Top bar of a suit stand, 2,000 a year. Folded trousers up to 270 mm wide hang over it, and a tie rod slides out of each end. Datum: middle of the underside.

- Two 10 mm posts, 27.5 mm left and right, rise 13.75 mm into it.
- Each tie rod is 4 mm in diameter, on an axis 12 mm above the datum, with 80 mm of travel. When home, the 7 mm ball at its front rests on the bar's end. A clip, 7 mm across and 0.6 mm thick, sits 130 mm behind the ball's flat, and the tail runs 3.5 mm past the clip's front. The clip must stop the rod against a 50 N pull.
- An O-ring, 3.8 mm bore and 1 mm cord, rides on each rod. Ring and clip must be replaceable.
- Self-adhesive ribbed rubber tape, 306 × 10 × 2 mm, lies along the top and must stand at least 0.5 mm proud.

Someone may lean on the end with 70 N, or 161 mm from the middle with 100 N, or tug 20 N down on a rod at full reach.

The rods set the length. With 80 mm out of the 130 mm between ball and clip, 50 mm is left as guide. Behind it the tail needs a slot 87 mm long. Two of each, plus 112 mm in the middle for the posts, make 386 mm.

The section is beech, 24 mm wide and 21 mm high with a 2 mm crown. A 4.5 mm hole guides each rod. The slot opens downward, 9 mm wide and 16.5 mm deep, so the clip goes on from below. A cross pocket gives the clip a flat seat, where 50 N presses with about 3 MPa. Another pocket, 10 mm nearer the end and also open below, holds the ring loosely in line with the hole.

The tape lies in a recess 312 × 10.5 mm and 1.2 mm deep, so it stands 0.8 mm proud; 3.3 mm of wood remains over the slots. With 70 N on the end, the section at the post hole sees about 11 MPa; with 100 N at 161 mm from the middle, about 13 MPa.

Ends, slots, crown and recess are routed on moulded strip; the holes are bored in a jig. The lower end corners have a 12 mm radius.

CAD program (FreeCAD, mm):

```python
"""Trouser bar."""

from math import radians, tan
import FreeCAD as App
import Part
from FreeCAD import Vector

bar_l = 386
bar_w = 24
bar_h = 21
bar_crown = 2
bar_end_r = 12
bar_edge_r = 2
post_d, post_x = 10, 27.5
post_in_bar = 14
recess_l, recess_w, recess_r = 312, 10.5, 3.5
recess_depth = 1.2
rod_z = 12
rod_hole = 4.5
travel, guide_l = 80, 50
tail_l = 3.5
slot_w, slot_depth, slot_r, pocket_l = 9, 16.5, 3.5, 3
slot_l, seat_x = travel + tail_l + slot_r, bar_l / 2 - guide_l
ring_x = seat_x + 10
pockets = [(seat_x - pocket_l / 2, 10.5, slot_depth), (ring_x, 7.5, 15.3)]

RIGHT, BACK, UP = Vector(1, 0, 0), Vector(0, 1, 0), Vector(0, 0, 1)


def drilled(at, along, d, depth):
    """The room that a 118 degree drill leaves, from outside the face to its point."""
    shank = Part.makeCylinder(d / 2, d + depth, at - along * d, along)
    point = Part.makeCone(d / 2, 0, d / 2 / tan(radians(59)), at + along * depth, along)
    return shank.fuse(point)


bar_holes = [*[(Vector(s * post_x, 0, 0), UP, post_d, post_in_bar) for s in (-1, 1)],
             *[(Vector(s * bar_l / 2, 0, rod_z), Vector(-s, 0, 0), rod_hole, guide_l + 1) for s in (-1, 1)]]


def edges_along(shape, axis):
    return [
        e for e in shape.Edges
        if isinstance(e.Curve, Part.Line) and abs(e.Curve.Direction.dot(axis)) > 0.999
    ]


def centred_box(length, width, height, x=0, z=0):
    return Part.makeBox(length, width, height, Vector(x - length / 2, -width / 2, z))


def bar_section():
    x = -bar_l / 2
    left_top = Vector(x, -bar_w / 2, bar_h - bar_crown)
    left_bottom = Vector(x, -bar_w / 2, 0)
    right_bottom = Vector(x, bar_w / 2, 0)
    right_top = Vector(x, bar_w / 2, bar_h - bar_crown)
    return Part.Face(Part.Wire([
        Part.LineSegment(left_top, left_bottom).toShape(),
        Part.LineSegment(left_bottom, right_bottom).toShape(),
        Part.LineSegment(right_bottom, right_top).toShape(),
        Part.Arc(right_top, Vector(x, 0, bar_h), left_top).toShape(),
    ]))


def bar_outline():
    box = centred_box(bar_l, 2 * bar_w, bar_h + 1)
    bottom_ends = [e for e in edges_along(box, BACK) if e.CenterOfMass.z < bar_h / 2]
    return box.makeFillet(bar_end_r, bottom_ends)


def bar_recess():
    box = centred_box(recess_l, recess_w, 2 * recess_depth, z=bar_h - recess_depth)
    return box.makeFillet(recess_r, edges_along(box, UP))


def tail_slot(side):
    box = centred_box(slot_l, slot_w, slot_depth, x=side * (seat_x - slot_l / 2))
    return box.makeFillet(slot_r, edges_along(box, UP))


def pocket(x, width, depth):
    r = pocket_l / 2
    y = width / 2 - r
    outline = Part.Wire([
        Part.LineSegment(Vector(x + r, -y, 0), Vector(x + r, y, 0)).toShape(),
        Part.Arc(Vector(x + r, y, 0), Vector(x, y + r, 0), Vector(x - r, y, 0)).toShape(),
        Part.LineSegment(Vector(x - r, y, 0), Vector(x - r, -y, 0)).toShape(),
        Part.Arc(Vector(x - r, -y, 0), Vector(x, -y - r, 0), Vector(x + r, -y, 0)).toShape(),
    ])
    return Part.Face(outline).extrude(UP * depth)


bar = bar_section().extrude(RIGHT * bar_l)
bar = bar.makeFillet(bar_edge_r, edges_along(bar, RIGHT))
bar = bar.common(bar_outline()).cut(bar_recess())
for side in (-1, 1):  # left, right
    bar = bar.cut(tail_slot(side))
for x, width, depth in pockets:
    for side in (-1, 1):
        bar = bar.cut(pocket(side * x, width, depth))
for hole in bar_holes:
    bar = bar.cut(drilled(*hole))

result = bar.removeSplitter()
Part.show(result)
```
